- Carries two rope drives and their locks on a worn pack. Two a year, indoors.
- Datum: x from the pack's middle, y up, z rearward from the actuators' mounting faces.
- Actuators: Ø98 cases in front, axes (±56, 52); Ø44 noses project 9 mm rearward; six M4 threads on Ø86, one uppermost.
- Ø100 toothed wheels on those axes begin at z = 24.
- Spacer block in front: M5 screws at (±10, 12) and (±10, 92).
- Servos: 20 × 40 bodies, upright, centred at (±48, 134), ears on the rear side, holes 10 × 49.5 apart.
- Pawl blocks: undersides at y = 103, M4 threads at x = ±67.5 and ±80.5, z = 15. Each has a foot under the uppermost actuator screw.
- Rope keeper: M3 at (±37.5, 85) and (0, 70). Magnet holder: M4 at (±17, 143.5).
- Worst load: 1400 N upward on each drum at x = ±36, z = 20; 770 N on each pawl pivot at (±74, 113), z = 30.

Everything bolts to one plane except the pawl blocks, which need a ledge at right angles. One bent sheet gives both, and at two a year it needs no tooling. I use 3 mm 5052-H32, which bends to a 3 mm inner radius.

- The web is 210 mm wide. Holes of Ø44.3 centre the actuators on their noses.
- Two tabs, 41 mm wide, bend rearward under the pawl blocks. They end at z = 23, 1 mm short of the wheels. Reliefs of 3 mm free the inner ends of their bends.
- A tab alone would twist in a catch, so the web runs on flat beside it, past the uppermost actuator screw, where the block's foot is clamped.
- The servos sit in notches open to the sides, so their bodies pass the sheet while their ears rest on it.
- The top edge is bent forward as a stiffening lip, and two short toes are bent at the bottom.
- A 60 × 28 window and five Ø18 holes round each actuator save mass.

The model, in FreeCAD:

```python
"""Drive bracket. Carries both actuators and both servos; its tabs carry the pawl blocks."""

import FreeCAD as App
import Part
from FreeCAD import Vector
from math import cos, radians, sin

CLEAR = {2.5: 2.9, 3: 3.4, 4: 4.5, 5: 5.5, 6: 6.6}
SHEET, SHEET_R = 3, 3  # brackets, and their inner bend radius
SLOT_AT = 10
SIDES = (1, -1)  # shoulder drive on the right, elbow drive on the left
DRIVE_X = 56
DRIVE_Y = 52
MOTOR_NOSE_D = 44
MOTOR_PCD = 86
BRACKET_W = 210
BRACKET_LOW = 3
BRACKET_TOP = 97
TOWER_W = 122
TOWER_TOP = 164
TOWER_LIP = 21
TAB_FROM = 64
TAB_L = 23
TOE_FROM = 80
TOE_Y = 8
TOE_L = 14
RELIEF = 3
TOWER_WINDOW, BRACKET_HOLE_D, BRACKET_HOLE_R, BRACKET_HOLES = (0, 116, 60, 28), 18, 35, (-120, -60, 0, 60, 180)
BLOCK_Y = (12, 92)
KEEPER_SCREWS = [(37.5, 85), (-37.5, 85), (0, 70)]
PAWL_AT = (18, 61)
PAWL_TAIL_T = 4
ARMATURE_T = 2
HOLD_L = 11
HOLD_WASHER = (10, 1.5)
HOLDER_SCREW = (17, 12)
PAWL_BLOCK_SCREWS = (6.5, 12)
SERVO_AT = (-8, 72)
SERVO_W = 20
SERVO_L = 40
SERVO_AXIS = 10
SERVO_HOLES = (10, 49.5)


def polar(radius, angle, centre=(0, 0)):
    return (centre[0] + radius * cos(radians(angle)), centre[1] + radius * sin(radians(angle)))


def ring(radius, count, first=0, centre=(0, 0)):
    return [polar(radius, first + 360 * k / count, centre) for k in range(count)]


def corners(half, centre=(0, 0)):
    return [(centre[0] + x * half[0], centre[1] + y * half[1]) for x in (1, -1) for y in (1, -1)]


def holes(d, z0, z1, points=((0, 0),)):
    return [Part.makeCylinder(d / 2, z1 - z0, Vector(x, y, z0)) for x, y in points]


def flange(x, width, start, length, way=1, out=1):
    """A square bend and its flange, from x over width; the sheet runs along y, towards out, up to start."""
    centre = SHEET + SHEET_R if way > 0 else -SHEET_R
    outer = SHEET_R + SHEET

    def at(y, z):
        return Vector(x, start + out * y, z)

    def bend(r):
        middle = r * cos(radians(45))
        return Part.Arc(at(0, centre - way * r), at(middle, centre - way * middle), at(r, centre)).toShape()

    leg = Part.makePolygon([at(SHEET_R, centre), at(SHEET_R, way * length), at(outer, way * length), at(outer, centre)])
    root = Part.LineSegment(at(0, centre - way * outer), at(0, centre - way * SHEET_R)).toShape()
    section = Part.Wire([bend(SHEET_R)] + leg.Edges + [bend(outer), root])
    return Part.Face(section).extrude(Vector(width, 0, 0))


def driven(point, side):
    """A point of the right drive, given from its axis, on either side of the pack."""
    return (side * (DRIVE_X + point[0]), DRIVE_Y + point[1])


MOTOR_SCREWS = [driven(p, side) for side in SIDES for p in ring(MOTOR_PCD / 2, 6, 30)]
BLOCK_SCREWS = [(x, y) for y in BLOCK_Y for x in (SLOT_AT, -SLOT_AT)]
SERVO_MIDDLE = (SERVO_AT[0], SERVO_AT[1] + SERVO_L / 2 - SERVO_AXIS)
SERVO_SCREWS = [driven(p, side) for side in SIDES for p in corners((SERVO_HOLES[0] / 2, SERVO_HOLES[1] / 2), SERVO_MIDDLE)]
TAIL_Y = DRIVE_Y + PAWL_AT[1] + PAWL_TAIL_T
HOLDER_Y = TAIL_Y + ARMATURE_T + HOLD_L + HOLD_WASHER[1]
HOLDER_SCREWS = [(side * HOLDER_SCREW[0], HOLDER_Y + HOLDER_SCREW[1]) for side in SIDES]
TAB_SCREWS = [(side * (DRIVE_X + PAWL_AT[0] + x * PAWL_BLOCK_SCREWS[0]), SHEET + PAWL_BLOCK_SCREWS[1]) for side in SIDES for x in (1, -1)]
TAB_TOP = BRACKET_TOP + SHEET_R + SHEET


def bracket_web():
    servo_x, servo_y = driven(SERVO_MIDDLE, 1)
    notch_x, notch_y = servo_x - SERVO_W / 2 - 0.3, SERVO_L / 2 + 0.3
    half = [(TOE_FROM - RELIEF, BRACKET_LOW), (TOE_FROM - RELIEF, TOE_Y + RELIEF), (TOE_FROM, TOE_Y + RELIEF), (TOE_FROM, TOE_Y), (BRACKET_W / 2, TOE_Y), (BRACKET_W / 2, BRACKET_TOP),
            (TAB_FROM, BRACKET_TOP), (TAB_FROM, BRACKET_TOP - RELIEF), (TOWER_W / 2, BRACKET_TOP - RELIEF), (TOWER_W / 2, servo_y - notch_y), (notch_x, servo_y - notch_y),
            (notch_x, servo_y + notch_y), (TOWER_W / 2, servo_y + notch_y), (TOWER_W / 2, TOWER_TOP)]
    outline = [Vector(x, y, 0) for x, y in half + [(-x, y) for x, y in half[::-1]]]
    web = Part.Face(Part.makePolygon(outline + outline[:1])).extrude(Vector(0, 0, SHEET))

    x, y, width, height = TOWER_WINDOW
    window = Part.makeBox(width, height, SHEET, Vector(x - width / 2, y - height / 2, 0))
    window = window.makeFillet(8, [e for e in window.Edges if abs(e.Length - SHEET) < 1e-6])

    openings = holes(MOTOR_NOSE_D + 0.3, 0, SHEET, [driven((0, 0), side) for side in SIDES])
    openings += holes(BRACKET_HOLE_D, 0, SHEET, [driven(polar(BRACKET_HOLE_R, angle), side) for side in SIDES for angle in BRACKET_HOLES])
    return web.cut(openings + [window])


flanges = [flange(-TOWER_W / 2, TOWER_W, TOWER_TOP, TOWER_LIP, way=-1)]
for side in SIDES:
    flanges.append(flange(side * TAB_FROM, side * (BRACKET_W / 2 - TAB_FROM), BRACKET_TOP, TAB_L))
    flanges.append(flange(side * TOE_FROM, side * (BRACKET_W / 2 - TOE_FROM), TOE_Y, TOE_L, way=-1, out=-1))
bracket = bracket_web().multiFuse(flanges).removeSplitter()

screws = holes(CLEAR[4], 0, SHEET, MOTOR_SCREWS)
screws += holes(CLEAR[5], 0, SHEET, BLOCK_SCREWS)
screws += holes(3, 0, SHEET, SERVO_SCREWS + KEEPER_SCREWS)
screws += holes(4, 0, SHEET, HOLDER_SCREWS)
screws += [Part.makeCylinder(CLEAR[4] / 2, SHEET, Vector(x, TAB_TOP - SHEET, z), Vector(0, 1, 0)) for x, z in TAB_SCREWS]

result = bracket.cut(screws)
Part.show(result)
```
